- Frame of a small tracked robot: carries 1 kg of boards, two gearmotors and two idler axles. 4,000 a year.
- Datum: centre of the flat load face; x across, y along, z toward the motors.
- Right motor: mounting face at x = 37, body 32.4 mm across, axis at y = -47, z = 21. Its 6.4 mm bush is at y = -52. Three M3 threads, 3 mm deep, lie on a 26 mm circle, one toward y = 0; screws are M3 x 5.
- Right idler: M4 axle at y = 52, z = 21, between 12 mm washers, the outer one bearing at x = 39; it must slide 2 mm inward and 3 mm outward.
- Left side: the same, turned half round z.
- Pull on an idler axle: 28 N along y, acting at x = 74.
- Boards: M3 screws, varied patterns, at least 60 x 115 mm flat; motor leads pass through.
- Room: z from 0 to 40, x within ±51. As the robot is drawn, the ground lies at z = -8.2.

The motors and idlers need upright faces square to a flat deck, so I cut one aluminium 5052-H32 sheet by laser and bend up four ears. One piece keeps the axles in line without brackets.

The sheet is 2 mm thick, which leaves the M3 x 5 screws their 3 mm of thread. The idler's pull twists its ear with 28 N x 36 mm = 1.0 N m; over 35 mm of net width that is about 22 MPa.

Ears 36 mm high stay inside the 40 mm limit. Two have a 7 mm hole for the motor's bush and three of 3.4 mm for screws. The other two have a 4.3 x 9 mm slot, which fixes the axle's height and gives its 5 mm of travel.

The deck is 70 x 132 mm between the bends. Six slots 4.3 mm wide and six 3.6 mm holes take varied boards, and the slots and a 14 mm hole pass leads. The deck's edge runs in to the root of each bend, so the bend ends freely.

As the robot is drawn, the boards have no place: the load face looks down, 8.2 mm above the ground, and on the other face the motors leave only 2.8 mm. Before it is built, the robot must be turned over to run with the load face up. The tracks are the same above and below the axles, so the face then lies 50 mm above the ground and the motors clear it by 13 mm.

CAD program (build123d, mm):

```python
"""Plate."""

import math
from build123d import *

WHEELBASE = 104
SHEET, BEND_R = 2, 2
DECK_W, DECK_L, DECK_CORNER = 74, 132, 1
EAR_X = 37  # inner face of the ears
EAR_Y, EAR_H, EAR_R = (26, 64.5), 36, 7
AXLE_H = 21  # above the deck's flat face
RELIEF_L = 4  # the deck's edge runs in to the root of each bend
DECK_HOLE_D = 3.6
DECK_HOLES = [(22, 53), (22, 26), (28.6, 10.5), (-28.6, 10.5), (0, -7), (0, -25.5)]
SLOT_W = 4.3
SIDE_SLOT_X, SIDE_SLOT_Y, SIDE_SLOT_L = 28.6, 42.6, 32
MID_SLOT_X, MID_SLOT_Y, MID_SLOT_L = 13.1, -41, 36.5
CABLE_HOLE_D, CABLE_HOLE_Y = 14, -42
BUSH_HOLE_D = 7  # passes the motor's bush
AXLE_SLOT_W, SLACKEN, TAKE_UP = 4.3, 2, 3  # under the washers a slot sets the idler's height, and its travel takes up 10 of track, more than a link
SPARE_AXLE_D, SPARE_AXLE_Y = 4.3, 42
M3_CLEAR = 3.4
SPARE_HOLE_Y, SPARE_HOLE_Z = 32, 9
SHAFT_OFFSET = 5
BOLT_CIRCLE, BOLT_START = 26, 30
MOTOR_Y = WHEELBASE / 2 - SHAFT_OFFSET
M4 = 4


def polar(radius, angle):
    return radius * math.cos(math.radians(angle)), radius * math.sin(math.radians(angle))


def ear_holes(motor):
    """(y, height over the axle, diameter) of the round holes in an ear."""
    holes = [(SPARE_AXLE_Y, 0, SPARE_AXLE_D), *[(SPARE_HOLE_Y, way * SPARE_HOLE_Z, M3_CLEAR) for way in (1, -1)]]
    if motor:
        holes += [(WHEELBASE / 2, 0, BUSH_HOLE_D), *[(MOTOR_Y + along, up, M3_CLEAR) for up, along in BOLTS]]
    return holes


AXLE_SLOT_Y, AXLE_SLOT_L = (WHEELBASE + TAKE_UP - SLACKEN) / 2, SLACKEN + M4 + TAKE_UP
BOLTS = [polar(BOLT_CIRCLE / 2, BOLT_START + 120 * k) for k in range(3)]
DECK_SLOTS = [(i * SIDE_SLOT_X, j * SIDE_SLOT_Y, SIDE_SLOT_L) for i in (1, -1) for j in (1, -1)] + [(i * MID_SLOT_X, MID_SLOT_Y, MID_SLOT_L) for i in (1, -1)]
BEND_X = EAR_X - BEND_R


def deck_outline():
    """The flat deck between the bends, with its holes and slots."""
    with BuildSketch() as deck:
        RectangleRounded(2 * BEND_X, DECK_L, DECK_CORNER)
        edge = [(BEND_X, -EAR_Y[0]), (DECK_W / 2, RELIEF_L - EAR_Y[0]), (DECK_W / 2, EAR_Y[0] - RELIEF_L), (BEND_X, EAR_Y[0])]
        Polygon(*edge, *[(-x, -y) for x, y in edge], align=None)
        with Locations(*DECK_HOLES):
            Circle(DECK_HOLE_D / 2, mode=Mode.SUBTRACT)
        with Locations((0, CABLE_HOLE_Y)):
            Circle(CABLE_HOLE_D / 2, mode=Mode.SUBTRACT)
        for x, y, length in DECK_SLOTS:
            with Locations((x, y)):
                SlotOverall(length, SLOT_W, rotation=90, mode=Mode.SUBTRACT)
    return deck.sketch


ear_l, ear_mid, root = EAR_Y[1] - EAR_Y[0], sum(EAR_Y) / 2, SHEET + BEND_R
with BuildPart() as plate:
    extrude(deck_outline(), SHEET)
    for side in (1, -1):
        for end in (1, -1):
            with BuildSketch(Plane.XZ.offset(-end * ear_mid)):  # bend
                with Locations((side * BEND_X, root)):
                    Circle(root)
                    Circle(BEND_R, mode=Mode.SUBTRACT)
                with Locations((side * (BEND_X + root / 2), root / 2)):
                    Rectangle(root, root, mode=Mode.INTERSECT)
            extrude(amount=ear_l / 2, both=True)
            with BuildSketch(Plane.YZ.offset(side * (EAR_X + SHEET / 2))) as ear:
                with Locations((end * ear_mid, (root + EAR_H) / 2)):
                    Rectangle(ear_l, EAR_H - root)
                fillet(ear.vertices().group_by(Axis.Y)[-1], EAR_R)
                for y, up, d in ear_holes(motor=side != end):
                    with Locations((end * y, AXLE_H + up)):
                        Circle(d / 2, mode=Mode.SUBTRACT)
                if side == end:
                    with Locations((end * AXLE_SLOT_Y, AXLE_H)):
                        SlotOverall(AXLE_SLOT_L, AXLE_SLOT_W, mode=Mode.SUBTRACT)
            extrude(amount=SHEET / 2, both=True)

result = plate.part
```
